On top of a lifting mast sits a pedestal with a camera. You design the joint between them. Zero is the mast's top end, on its axis.

Below: aluminium tube 60 x 40, R6 corners, plugged at the top. Behind its rear wall (y +20) the plug has two M6 threads at x ±8, 14 mm down. Above: the pedestal's 3 mm sheet, underside at z +10, and on it the camera, with four M6 threads on a 100 mm circle at 45 degrees. A slip ring, 26 mm across, hangs 5 mm below the sheet's top on the axis; its lead must get out towards the front. The pedestal's floor hangs from your part on four M4 pillars at x ±20, y ±40, starting at z -25.

Pedestal and camera weigh 6 kg, centred 100 mm above the sheet, with shocks of 3 g. The joint must come apart for service and have no play. 60 a year.

No play, yet removable: that rules out a close fit all round. The socket is 25 mm deep and 0.6 mm larger than the tube. Fore and aft, all of that play lies at the front, so two M6 screws through the back pull the tube's rear wall flat against the block.

A shock of 6 x 9.81 x 3 = 177 N acts about 127 mm above the screws: 22 N m. Two screws at 6 kN each, 11 mm from the socket's edge, hold 132 fore and aft. Sideways only friction holds, about 23: to be tested.

A 90 mm square just takes the 100 mm bolt circle, with 9.6 mm to the edge. The block is 35 thick: the socket, and 10 mm above the tube. There a 32 mm bore clears the slip ring, and a channel 10 wide and 8 deep leads its cable forwards. Four M4 threads underneath take the pillars. Milled from 6061.

The part in FreeCAD (millimetres):

```python
"""Mast head. Here z = 0 is its underside, 25 below the mast's top end; MAST_Z and MAST_BOLT_Z are heights above the ground."""

import math
import FreeCAD as App
import Part
from FreeCAD import Vector

MAST = (60, 40)
MAST_R = 6
MAST_Z = (459, 1037)
MAST_HEAD, MAST_SOCKET, MAST_HEAD_BORE, MAST_BOLT_X, MAST_BOLT_Z = (90, 35), 25, 32, 8, 1023
SOCKET_PLAY = 0.6
HEAD_CHANNEL = (10, 8)
PILLARS, PILLAR_THREAD = [(x, y) for x in (-20, 20) for y in (-40, 40)], 10  # the pedestal's floor hangs on them
CAMERA_PCD = 100
PITCH = {2: 0.4, 2.5: 0.45, 3: 0.5, 4: 0.7, 5: 0.8, 6: 1, 8: 1.25}
CLEAR = {2: 2.4, 2.5: 2.9, 3: 3.4, 4: 4.5, 5: 5.5, 6: 6.6, 8: 9}
UP = Vector(0, 0, 1)
FORE = Vector(0, -1, 0)


def polar(r, degrees):
    return r * math.cos(math.radians(degrees)), r * math.sin(math.radians(degrees))


def ring(d, count, first=0):
    """The points of a bolt circle."""
    return [polar(d / 2, first + 360 * k / count) for k in range(count)]


def at_z(z, points):
    return [(x, y, z) for x, y in points]


def drill(shape, points, way, d, depth):
    for point in points:
        shape = shape.cut(Part.makeCylinder(d / 2, depth, Vector(*point), way))
    return shape


def tap(shape, points, way, d, depth):
    """Blind threads, with the tap drill's run beyond them."""
    shape = drill(shape, points, way, d, depth)
    return drill(shape, points, way, round(d - PITCH[d] + 0.01, 1), depth + 2 * PITCH[d])


def panel(w, h, r, z0, z1, about=(0, 0)):
    """A block with round upright corners."""
    box = Part.makeBox(w, h, z1 - z0, Vector(about[0] - w / 2, about[1] - h / 2, z0))
    upright = [e for e in box.Edges if abs(e.Vertexes[0].Z - e.Vertexes[1].Z) > 1]
    return box.makeFillet(r, upright)


MAST_HEAD_BOLT_Z = MAST_BOLT_Z - (MAST_Z[1] - MAST_SOCKET)

side, t = MAST_HEAD
mast_socket = panel(MAST[0] + SOCKET_PLAY, MAST[1] + SOCKET_PLAY, MAST_R, 0, MAST_SOCKET, (0, -SOCKET_PLAY / 2))
head_channel = panel(HEAD_CHANNEL[0], side / 2 + 10, 4, t - HEAD_CHANNEL[1], t, (0, -side / 4 - 5))

head = panel(side, side, 6, 0, t)
head = head.cut(mast_socket)
head = drill(head, [(0, 0, 0)], UP, MAST_HEAD_BORE, t)
head = head.cut(head_channel)  # the slip ring's lead
head = drill(head, at_z(0, ring(CAMERA_PCD, 4, 45)), UP, CLEAR[6], t)
head = drill(head, [(x, side / 2, MAST_HEAD_BOLT_Z) for x in (-MAST_BOLT_X, MAST_BOLT_X)], FORE, CLEAR[6], side / 2)
head = tap(head, at_z(0, PILLARS), UP, 4, PILLAR_THREAD)

result = head.removeSplitter()
Part.show(result)
```
